Design the part that ties together the free ends of three planet pins in a shoulder gearbox and turns the position sensor. Datum: the gearbox axis and the planets' outer end face, positive outwards.

- Pins: 8 mm, on a 36 mm radius, 120 degrees apart, ending at +0.3 mm, each tapped M4 from its end. They are aluminium 7075-T6 with a 3.3 mm bore, anchored at the far side in a hub whose face is at -12.5 mm, and each is pushed sideways by up to 330 N at its bearing.
- Each planet turns on a bearing whose inner ring ends at -3 mm and must be held there. The planet is open to 18.9 mm diameter round it.
- The motor's 8 mm shaft spins on the axis and ends at +1 mm.
- The sensor's rotor lies on the axis from +7 to +11.5 mm. It has a 6 mm D-hole, with the flat 1.5 mm from the axis, facing away from one pin.
- Off the axis, sensor screws stand at +5.1 mm.

Greased, indoors. Ten needed a year.

The room between planets and sensor screws is 5.1 mm, so the spider is a plate 4 mm thick with 0.5 mm of air to the turning planets. Three arms, 14 mm wide, run from a 28 mm centre to the pins. They tie the pins' ends but take next to none of the load: 330 N at the bearing's middle, 6.5 mm from the hub, moves a pin's end by 0.005 mm, and an arm gives that much under 3 N. The pins carry it alone, at 44 MPa in their roots, which 7075-T6 bears easily.

I print it in PA12 powder with the axis upright, because bosses, plate and sensor stub then come as one piece. At each pin an 11 mm boss reaches 3 mm into the planet and holds the bearing's inner ring without touching the outer one. Its 8.2 mm bore slips over the pin. M4 countersunk screws stay flush.

A recess 10 mm wide and 1.2 mm deep clears the motor's shaft by 0.7 mm. The stub is 5.95 mm in diameter with its flat at 1.47 mm. It is milled after printing, since play there would show as an error in the arm's angle.

The model, in CadQuery:

```python
"""Spider. Ties the planets' pins together and turns the potentiometer. It goes on with its flat up when the arm hangs, which is the middle of the track.
Here z points inwards along the gearbox axis, and the planets' outer end face, the brief's datum, lies at z = -136.5."""

import cadquery as cq

M4_FREE = 4.5
M4_SINK = 9.1
B698 = (8, 19, 6)
SHAFT_D = 8
POT_SUNK = 3
POT_BORE = 6
POT_FLAT = 1.5
STUB_R, STUB_FLAT = POT_BORE / 2 - 0.025, POT_FLAT - 0.03  # of a shaft that turns a potentiometer
DRUM_X = (-145, -59)
MODULE = 2
PINION_TEETH = 12
PLANET_TEETH = 24
FACE = 12
PLANET_R = MODULE * (PINION_TEETH + PLANET_TEETH) / 2
GEAR_X = -136.5
SPIDER_X, SPIDER_T, PLANET_COLLAR = -141, 4, 11

PLANET_ANGLES = (0, 120, 240)
PLANET_SEAT_X = GEAR_X + (FACE - B698[2]) / 2

SPIDER_STUB_X = DRUM_X[0] - POT_SUNK + 0.5

face = SPIDER_X + SPIDER_T

arms = (
    cq.Sketch()
    .circle(14)
    .parray(PLANET_R / 2, 0, 360, len(PLANET_ANGLES))
    .slot(PLANET_R, 14)
    .reset()
    .clean()
)
spider = cq.Workplane("XY", origin=(0, 0, SPIDER_X)).placeSketch(arms).extrude(SPIDER_T)

collars = (
    cq.Workplane("XY", origin=(0, 0, face))
    .polarArray(PLANET_R, 0, 360, len(PLANET_ANGLES))
    .circle(PLANET_COLLAR / 2)
    .extrude(PLANET_SEAT_X - face)
)
pin_bores = (
    cq.Workplane("XY", origin=(0, 0, face))
    .polarArray(PLANET_R, 0, 360, len(PLANET_ANGLES))
    .circle((B698[0] + 0.2) / 2)
    .extrude(PLANET_SEAT_X - face)
)
spider = spider.union(collars).cut(pin_bores)

# clears the motor's shaft
spider = spider.cut(
    cq.Workplane("XY", origin=(0, 0, face)).circle((SHAFT_D + 2) / 2).extrude(-1.2)
)

# Countersinks of 90 degrees.
spider = (
    spider.copyWorkplane(cq.Workplane(cq.Plane((0, 0, SPIDER_X), (1, 0, 0), (0, 0, -1))))
    .polarArray(PLANET_R, 0, 360, len(PLANET_ANGLES))
    .cskHole(M4_FREE, M4_SINK, 90)
)

stub = (
    cq.Workplane("XY", origin=(0, 0, SPIDER_STUB_X))
    .circle(STUB_R)
    .extrude(SPIDER_X - SPIDER_STUB_X)
    .faces("<Z")
    .chamfer(0.5)
)
flat = (
    cq.Workplane("XY", origin=(0, 0, SPIDER_STUB_X))
    .center(-STUB_FLAT - STUB_R, 0)
    .rect(2 * STUB_R, 2 * STUB_R)
    .extrude(SPIDER_X - SPIDER_STUB_X)
)
spider = spider.union(stub.cut(flat))

result = spider
```
